A stand with four posts carries a large vacuum pump and its valve. Each post needs a foot on the concrete floor.

Datum: the post's centre, with x and y pointing outward from the stand along its two sides.

- Post: square steel tube, 70 mm wide with a 5 mm wall.
- Load: up to 8 kN on one post, if the floor is uneven.
- The pump fills the space between the posts, so the anchor is drilled and tightened from outside.
- The anchor is M12. Before it is set, the stand is pushed up to 5 mm any way to meet a rigid duct, then shimmed and grouted.
- A neighbouring stand begins 120 mm out from the post's centre.
- 80 a year; one shape should serve all four corners.

I use a flat plate that reaches outward from the post, laser-cut from 10 mm S235 and welded under the tube.

It is 140 mm square with 10 mm corner radii, and shifted 30 mm outward both ways. So it ends 100 mm from the post's centre, 20 mm short of the neighbouring stand. On the inner sides it stands only 5 mm past the tube, a ledge for the weld. The post stands off the plate's middle, so I count only the 80 mm square centred under it as bearing: once grouted, 8 kN presses on the floor there with about 1.25 MPa, which is still little for concrete.

The anchor hole sits on the diagonal, 68 mm out both ways. There a drill and a spanner come down clear of the post, from outside the stand. The hole is 22 mm wide, so an M12 bolt allows the 5 mm shift to any side; it needs a thick washer to bridge the hole.

The plate is symmetrical about its diagonal, so the same piece, turned by quarter turns, fits every corner.

The model, in OpenSCAD:

```openscad
// Valve post foot.

$fn = 96;

// the stand is shifted and shimmed to suit the duct, then anchored with M12 and grouted
stand_foot = 140;
stand_foot_thick = 10;
stand_foot_shift = 30;
stand_anchor = 22;
stand_anchor_at = 68;

corner_r = 10;
eps = 0.01;

// A centred rectangle, with corner radius r.
module pad(x, y, z, r) {
    linear_extrude(z)
        offset(r)
            square([x - 2 * r, y - 2 * r], center = true);
}

module valve_post_foot() {
    difference() {
        translate([stand_foot_shift, stand_foot_shift, 0])
            pad(stand_foot, stand_foot, stand_foot_thick, corner_r);
        translate([stand_anchor_at, stand_anchor_at, -eps])
            cylinder(d = stand_anchor, h = stand_foot_thick + 2 * eps);
    }
}

valve_post_foot();
```
